A camera turret hangs under an aircraft and turns about a vertical shaft. This piece holds the shaft's bearings and the fixed half of its motor.

Datum: the lower face of the mounting plate, on the pan axis; up is positive.

- Two 688 bearings (8 × 16 × 5 mm), at −12 to −7 mm and −5 to 0 mm, pressed in by their outer rings.
- Motor stator: bore 18.54 mm, 28 mm outside, from −12.7 to −6.7 mm, bonded on.
- The rotor turns round it, 33 mm across, up to −7 mm. The rotating hub's floor lies at −13.5 mm.
- Plate: 2.5 mm thick, bore 20.1 mm, with three M2.5 screws from above on a 16 mm radius, at 90°, 210° and 330°.
- An encoder ring, bore 20 mm and 1.6 mm thick, lies on the plate and must be centred.
- The stator's leads rise in a 4 mm sleeve at radius 16 mm, at 270°.
- Landing: an estimated 640 N along the axis, either way.
- 100 a year.

Smooth pointing needs both bearings and the stator on one axis. I turn all three seats in one chucking, from 6061-T6.

The bearings go in from opposite ends, against a shoulder 2 mm thick with a 14.4 mm bore. It carries the axial load in both directions, so no spacer or ring is needed. At 640 N it shears over π × 16 × 2 = 100 mm², at 6.4 MPa. The seats are bored to 15.99 mm for a light press.

Outside, the lower end is 18.5 mm for the stator's bore, with room for glue. A 21 mm step sets its height. Above that, a flange 40 mm across and 4 mm thick meets the plate and stays 3 mm clear of the rotor. It has three tapped holes, and a 4.1 mm hole for the leads' sleeve.

A 19.96 mm spigot rises 3.3 mm through the plate and partway into the encoder ring, and centres both.

The part in build123d (millimetres):

```python
"""Pan housing. z points up, and the datum, the plate's lower face, lies at z = 54."""

import math
from build123d import *

CUT = Mode.SUBTRACT
Z = Vector(0, 0, 1)


def barrel(d, start, way, mode=Mode.ADD):
    """A boss or bore of diameter d from start along the vector way."""
    with Locations(Plane(Vector(start) + way / 2, z_dir=way)):
        Cylinder(d / 2, way.length, mode=mode)


def revolved(outside, inside=()):
    """A round piece about z from its (diameter, z) corners, both lists running the same way."""
    inside = inside or [(0, outside[0][1]), (0, outside[-1][1])]
    with BuildPart() as part:
        with BuildSketch(Plane.XZ):
            Polygon(*[(d / 2, z) for d, z in [*outside, *inside[::-1]]], align=None)
        revolve(axis=Axis.Z)
    return part.part


HOUSING_OUTSIDE = [(17.9, 41.2), (18.5, 41.5), (18.5, 47.3), (21, 47.3), (21, 50), (40, 50), (40, 53.7), (39.4, 54),
                   (19.96, 54), (19.96, 57), (19.4, 57.3)]  # its spigot centres plate and encoder
PAN_BEARING, PAN_BEARING_Z, PAN_SEAT = (8, 16, 5), (42, 49), 15.99  # 688
PAN_SHOULDER, PAN_SHOULDER_Z = 14.4, (PAN_BEARING_Z[0] + PAN_BEARING[2], PAN_BEARING_Z[1])  # between the bearings: it carries the turret upright and on its back
HOUSING_INSIDE = [(16.6, 41.2), (PAN_SEAT, 41.5), (PAN_SEAT, PAN_SHOULDER_Z[0]), (PAN_SHOULDER, PAN_SHOULDER_Z[0]),
                  (PAN_SHOULDER, PAN_SHOULDER_Z[1]), (PAN_SEAT, PAN_SHOULDER_Z[1]), (PAN_SEAT, 57), (16.6, 57.3)]
HOUSING_SCREWS = [(16 * math.cos(math.radians(a)), 16 * math.sin(math.radians(a))) for a in (90, 210, 330)]
HOUSING_WAY = (4.1, -16)  # diameter, y
PLATE_Z = 54

with BuildPart() as part:
    add(revolved(HOUSING_OUTSIDE, HOUSING_INSIDE))
    for x, y in HOUSING_SCREWS:
        barrel(2.5, (x, y, PLATE_Z), -Z * 5, CUT)
    barrel(HOUSING_WAY[0], (0, HOUSING_WAY[1], PLATE_Z), -Z * 5, CUT)  # way for the stator's leads

result = part.part
```
